A cable conduit leaves our robot's base through a swivel, and this is the swivel's fixed post. Heights are above the aluminium deck.

The deck is 22 mm thick and has an M36 × 1.5 thread right through, 88 mm behind the shoulder axis. The inner arm's tail sweeps a 61 mm radius about that axis, from 20 to 56 mm up. The turning housing is 58 mm across, too wide to stand beside it, so it has to start above. Its lower lip has a 38 mm hole. Inside, 2.5 mm above the lip's underside, two 30 × 42 × 7 bearings sit face to face on the post, kept down by a snap ring for a 30 mm shaft.

A 23 mm bundle of leads runs through the middle, and a rubber bush for a 25 mm hole goes in at the bottom. Allow 50 N sideways, 145 mm up. 600 a year.

The housing must pass over the arm, so the post carries it 60 mm above the deck, 4 mm clear of the arm's top. Below that the body is 47 mm across, which leaves 3.5 mm to the sweep.

A 33 mm shoulder rises through the lip and supports the bearings' inner rings. Above it the 30 mm journal has a 29.2 mm groove for the snap ring. The bore is 25 mm throughout, with chamfered ends for the leads.

The foot is an M36 × 1.5 stud, 20 mm long, so it does not come out under the deck. Its relief, 33.6 mm outside, sees at most 50 × 145 / 2,580 mm³, or 3 MPa, and the journal's root about the same.

Two flats, 44 mm across, take a spanner. Everything else is round, so it is turned from free-cutting steel bar and painted, with journal and thread masked.

The part in build123d (millimetres):

```python
"""Lower swivel spindle. z = 0 is the underside of the housing's lip, 60 above the deck; DECK_Z and LOWER_SWIVEL_Z are heights above the base's underside."""

from build123d import *

LEAD_IN = 0.5
DECK_Z = 175
CONDUIT_THREAD = 36
SWIVEL_D = 58
LIP_T = 2.5
SWIVEL_GAP = 1
SWIVEL_BORE = 25
BEARING = (30, 42, 7)  # 6806, two in each swivel
RING_GROOVE = (29.2, 43.2)
RING_SLOT = 1.6
RING_H = LIP_T + 2 * BEARING[2]
JOURNAL_H, SHOULDER_D = RING_H + 4.5, 33
LOWER_SWIVEL_Z = 235
LOWER_SPINDLE_D = 47
LOWER_STUD = 20
SPINDLE_FLATS = (44, 8, 17)
UP = (Align.CENTER, Align.CENTER, Align.MIN)


def section(*points):
    """A half section (radius, height), to be revolved about z."""
    with BuildSketch(Plane.XZ) as half:
        Polygon(*points, align=None)
    return half.sketch


def two_flats(across, low, length):
    with Locations((0, across / 2 + 5, low), (0, -across / 2 - 5, low)):
        Box(SWIVEL_D, 10, length, align=UP, mode=Mode.SUBTRACT)


def journal(d):
    """A spindle from its body's edge to its tip, with the snap ring's groove."""
    r, groove = BEARING[0] / 2, RING_GROOVE[0] / 2
    return [(d / 2, -SWIVEL_GAP - LEAD_IN), (d / 2 - LEAD_IN, -SWIVEL_GAP), (SHOULDER_D / 2, -SWIVEL_GAP), (SHOULDER_D / 2, LIP_T), (r, LIP_T), (r, RING_H), (groove, RING_H), (groove, RING_H + RING_SLOT),
            (r, RING_H + RING_SLOT), (r, JOURNAL_H - LEAD_IN), (r - LEAD_IN, JOURNAL_H), (SWIVEL_BORE / 2 + LEAD_IN, JOURNAL_H), (SWIVEL_BORE / 2, JOURNAL_H - LEAD_IN)]


LOWER_FOOT = DECK_Z - LOWER_SWIVEL_Z
LOWER_END = [(SWIVEL_BORE / 2, LOWER_FOOT - LOWER_STUD + 1), (SWIVEL_BORE / 2 + 1, LOWER_FOOT - LOWER_STUD), (CONDUIT_THREAD / 2 - 1, LOWER_FOOT - LOWER_STUD), (CONDUIT_THREAD / 2, LOWER_FOOT - LOWER_STUD + 1),
             (CONDUIT_THREAD / 2, LOWER_FOOT - 3.15), (CONDUIT_THREAD / 2 - 1.2, LOWER_FOOT - 3.15), (CONDUIT_THREAD / 2 - 1.2, LOWER_FOOT), (LOWER_SPINDLE_D / 2, LOWER_FOOT)]

with BuildPart() as spindle:
    revolve(section(*LOWER_END, *journal(LOWER_SPINDLE_D)), Axis.Z)
    two_flats(SPINDLE_FLATS[0], LOWER_FOOT + SPINDLE_FLATS[1], SPINDLE_FLATS[2])

result = spindle.part
```
